This part carries the pull from a crank at a robot's shoulder to the tail of its forearm.

Datum: the lower pin's axis, with the upper pin 1,220 mm straight above it.
- At each end it swings in a fork 86 mm wide, where the end round the pin must stay within 75 mm of the pin's axis.
- Each end houses two tapered bearings 50 × 80 × 20, the cones' backs outward and 58 mm apart, centred in the fork, and two seals 60 × 80 × 8. They need grease from outside.
- Worst obstacle: with the arm stretched, a drum of 202 mm radius stands in the link's plane, centred 551 mm up and 163 mm in front of the line between the pins. Behind that line there is room.

Load: about 20 kN held, and up to 75 kN either way when the drive gives its peak. Weight counts, as the arm lifts it. Dusty hall, 500 pieces a year.

A straight bar would run through the drum, so the link bows backward. Its front edge lies 70 mm behind the pins' line over the middle, 233 mm from the drum's centre, which leaves about 31 mm.

The bow turns pull into bending, with a lever of about 137 mm. The middle is therefore deep in that direction: 133 mm, 60 thick, with pockets 16 deep in both sides that leave an I-section. At 75 kN the bending gives about 71 MPa and the pull 15, which A356 in T6 can bear.

That shape suits sand casting, with draft from the middle plane and cored eyes. The eyes are 120 across and 78 wide, 4 mm clear of the fork each side. Each is faced and bored 30 deep from both sides for seal, gap and bearing, and the 72 mm core leaves a shoulder for the outer rings. A threaded hole in the back of each eye takes a grease nipple.

CAD program (CadQuery, mm):

```python
"""Bowed link: origin on the lower pin's axis, x forward, y left, z up to the upper pin. The link's middle plane is at y = 65."""

import math
import cadquery as cq

LOWER_ARM = 1220
DRAFT = 1.5
STOCK = 4  # on cast faces that are milled
P7 = 0.04  # taken off the seat of an outer ring
PIN_BEARING_D, PIN_BEARING_WIDTH = 80, 20
PIN_SEAL_WIDTH = 8
LINK_EYE = (26, 104)
LINK_PARTING, LINK_T = sum(LINK_EYE) / 2, 60
LINK_SEAT = PIN_SEAL_WIDTH + 2 + PIN_BEARING_WIDTH
MIDDLE = (0, LINK_PARTING, LOWER_ARM / 2)


def outline(y, corners):
    """A closed side outline at y, through corners (x, z, radius)."""
    wire = cq.Workplane("XZ", origin=(0, y, 0))
    for k, (x, z, r) in enumerate(corners):
        here = cq.Vector(x, z, 0)
        a, b = ((cq.Vector(*corners[n % len(corners)][:2], 0) - here).normalized() for n in (k - 1, k + 1))
        half = a.getAngle(b) / 2
        start = here + a * (r / math.tan(half))
        middle = here + (a + b).normalized() * (r / math.sin(half) - r)
        end = here + b * (r / math.tan(half))
        wire = wire.lineTo(start.x, start.y) if k else wire.moveTo(start.x, start.y)
        wire = wire.threePointArc((middle.x, middle.y), (end.x, end.y))
    return wire.close()


def drafted(face, height, edge):
    """An outline raised to the right with draft, and rounded at the top."""
    return face.extrude(height, taper=DRAFT).faces("<Y").edges().fillet(edge)


def both(half):
    return [*half, *((x, LOWER_ARM - z, r) for x, z, r in half[::-1])]


# The bowed web
bow = both([(25, -10, 16), (28, 45, 30), (-70, 235, 220)]) + both([(-42, 0, 16), (-203, 235, 200)])[::-1]
link = drafted(outline(LINK_PARTING, bow), LINK_T / 2, 9).mirror("XZ", MIDDLE, union=True)

# Two pockets on each side
pocket = [(-30, 112, 12), (-90, 232, 200), (-90, 595, 12), (-183, 595, 12), (-183, 242, 180), (-76, 86, 12)]
pockets = (
    drafted(outline(LINK_PARTING + LINK_T / 2 + 1, pocket), 17, 9)
    .mirror("XZ", MIDDLE, union=True)
    .mirror("XY", MIDDLE, union=True)
)
link = link.cut(pockets)

# A round boss on each pivot, widest at the parting, with its ends milled
y0, y1 = LINK_EYE
facing = cq.Workplane("XZ", origin=(0, y0, 0)).circle(126 / 2).extrude(STOCK + 1)
boss = (
    drafted(cq.Workplane("XZ", origin=(0, LINK_PARTING, 0)).circle(120 / 2), LINK_PARTING - y0 + STOCK, 6)
    .cut(facing)
    .mirror("XZ", MIDDLE, union=True)
)

# The cored hole, with a bearing seat and a lead-in chamfer at each end
core, seat, lead = 72 / 2, (PIN_BEARING_D - P7) / 2, 1
bore = (
    cq.Workplane("XY")
    .polyline([
        (0, y0), (seat + lead, y0), (seat, y0 + lead), (seat, y0 + LINK_SEAT), (core, y0 + LINK_SEAT),
        (core, y1 - LINK_SEAT), (seat, y1 - LINK_SEAT), (seat, y1 - lead), (seat + lead, y1), (0, y1),
    ])
    .close()
    .revolve(360, (0, 0, 0), (0, 1, 0))
)

# Threaded holes M6 for grease nipples, through a wall
grease = cq.Workplane("YZ", origin=(0, LINK_PARTING, 0)).circle(6 / 2).extrude(-(120 / 2 + 1))

for z in (0, LOWER_ARM):
    link = link.union(boss.translate((0, 0, z)))
for z in (0, LOWER_ARM):
    link = link.cut(bore.translate((0, 0, z))).cut(grease.translate((0, 0, z)))

result = link
```
